A pinion drives the big last gear of our ironworker, just behind the rear frame plate. The pinion's far end needs a bearing there, and this part holds it. 200 a year.

Distances y run rearward from the frame's middle, radii from the pinion's axis.

- Rear plate: outer face at y 57.75, with a recess 166 across and 5 deep round the axis. Five M12 threads lie at radius 69, 54° apart, centred on the side away from the gear.
- Pinion: 108 across, y 61 to 158.
- Bearing: 90 outside, 28 wide, from y 159. Its outer ring must slide endways, and it goes in last, from behind.
- Gear: axis 252 mm away. Its teeth reach radius 210 about that axis up to y 157, and behind them it is 330 across.
- Nearest bolt washer on the plate: 84 mm from the pinion's axis.

In the largest cut the bearing takes (87 kN × 156 − 23 kN × 61) / 219 = 56 kN across the shaft.

The bearing sits 115 mm behind the plate and takes 56 kN, so the support should be one stiff piece. It is a thick tube round the pinion, turned from C45 hollow bar, 166 mm outside and 138 long. Outside and bearing seat are cut in one chucking, so the recess in the plate centres the bearing. The opening toward the gear runs right into the recess and leaves 83 + 40 = 123 mm of width to bear sideways. If friction gave nothing, the recess would bear at most 56,000 / (123 × 4) = 114 N/mm², which steel takes easily.

Inside, a 114 mm bore leaves 3 mm round the pinion. The tube is milled open toward the gear, 40 mm from the axis, which clears the gear's teeth by 2 mm. Behind the teeth the gear is smaller, so the last 32 mm stay a closed ring round the bearing. That ring passes the gear by 4 mm.

The 90 mm seat is open at the back for the bearing and leaves it 4 mm of length to spare.

Five long M12 screws run through the wall. Their heads are sunk 28 mm into the closed ring, where the metal is thickest.

The model, in build123d:

```python
"""Pinion housing. z = 0 is its back, at y 191; +z runs forward to the rear plate, and +x points to the gear."""

import math
from build123d import *

def polar(radius, angle, about=(0, 0)):
    return about[0] + radius * math.cos(math.radians(angle)), about[1] + radius * math.sin(math.radians(angle))


T32 = 31.75
CLEAR = {4: 4.5, 5: 5.5, 6: 6.6, 8: 9, 10: 11, 12: 13.5, 16: 17.5, 20: 22}
CAP_HEAD = {5: (8.5, 4), 6: (10, 5), 8: (13, 6), 10: (16, 8), 12: (18, 10), 16: (24, 14)}  # ISO 4762: head, key
LEAD_IN = 1
INNER = 26  # half the gap between the plates
FACE = INNER + T32
FINAL_LINE = 11
PINION_BEARING = (50, 90, 28)
HUB_PLAY = 0.02
FINAL_PINION_Y = (61, 158)
PINION_SEAT_Y = FINAL_PINION_Y[1] + 1  # the pinion runs between its bearings
HOUSING_D, HOUSING_BORE, HOUSING_Y, HOUSING_MOUTH = 166, 114, (FACE - 5, 191), 40  # it is centred in a recess of the rear plate
HOUSING_L, HOUSING_GRIP = HOUSING_Y[1] - HOUSING_Y[0], 110
HOUSING_HOLES, HOUSING_SCREWS = ([polar(69, turn + 180 + 54 * k) for k in range(-2, 3)] for turn in (0, FINAL_LINE))
WHEEL_EDGE = 1
UP = (0, 0, 1)
ON_FLOOR = (Align.CENTER, Align.CENTER, Align.MIN)
CUT = Mode.SUBTRACT


def outline(points):
    """A face through corners (x, y) or (x, y, radius)."""
    corners = [p[:2] for p in points]
    if sum(a[0] * b[1] - a[1] * b[0] for a, b in zip(corners, corners[1:] + corners[:1])) < 0:
        corners.reverse()
    with BuildSketch() as sketch:
        Polygon(*corners, align=None)
        for x, y, radius in (p for p in points if len(p) == 3):
            fillet(sketch.vertices().sort_by_distance((x, y, 0))[0], radius)
    return sketch.sketch


def oblong(x0, x1, y0, y1, radius=None):
    return outline([(x, y, radius) if radius else (x, y) for x, y in ((x0, y0), (x1, y0), (x1, y1), (x0, y1))])


def layer(face, z0, z1, mode=Mode.ADD, plane=Plane.XY):
    """Extrudes a face from z0 to z1 above a plane."""
    extrude(face.moved(plane.offset(z0).location), amount=z1 - z0, dir=plane.z_dir, mode=mode)


def turned(profile, mode=Mode.ADD, at=Location()):
    """Revolves a profile of (radius, z) or (radius, z, fillet) about z."""
    revolve(outline(profile).moved(at * Plane.XZ.location), Axis.Z.located(at), mode=mode)


def at_level(points, z):
    return [(x, y, z) for x, y in points]


def drill(mouths, way, diameter, depth):
    with Locations(*[Plane(mouth, z_dir=way) for mouth in mouths]):
        Cylinder(diameter / 2, depth, align=ON_FLOOR, mode=CUT)


def counterbore(mouths, way, size, sink, depth):
    """Holes for ISO 4762 screws."""
    drill(mouths, way, CLEAR[size], depth)
    drill(mouths, way, CAP_HEAD[size][0] + 2, sink)


def rim_profile(outside, width):
    return [(outside / 2 - WHEEL_EDGE, 0), (outside / 2, WHEEL_EDGE), (outside / 2, width - WHEEL_EDGE), (outside / 2 - WHEEL_EDGE, width)]


seat, room, wall = PINION_BEARING[1] / 2, HOUSING_BORE / 2, HOUSING_Y[1] - PINION_SEAT_Y
with BuildPart() as housing:
    turned([(room, HOUSING_L), (room, wall), (seat, wall), (seat, LEAD_IN), (seat + LEAD_IN, 0), *rim_profile(HOUSING_D - HUB_PLAY, HOUSING_L)])
    layer(oblong(HOUSING_MOUTH, HOUSING_D, -HOUSING_D, HOUSING_D), wall, HOUSING_L, CUT)
    counterbore(at_level(HOUSING_HOLES, 0), UP, 12, HOUSING_L - HOUSING_GRIP, HOUSING_L)

result = housing.part
```
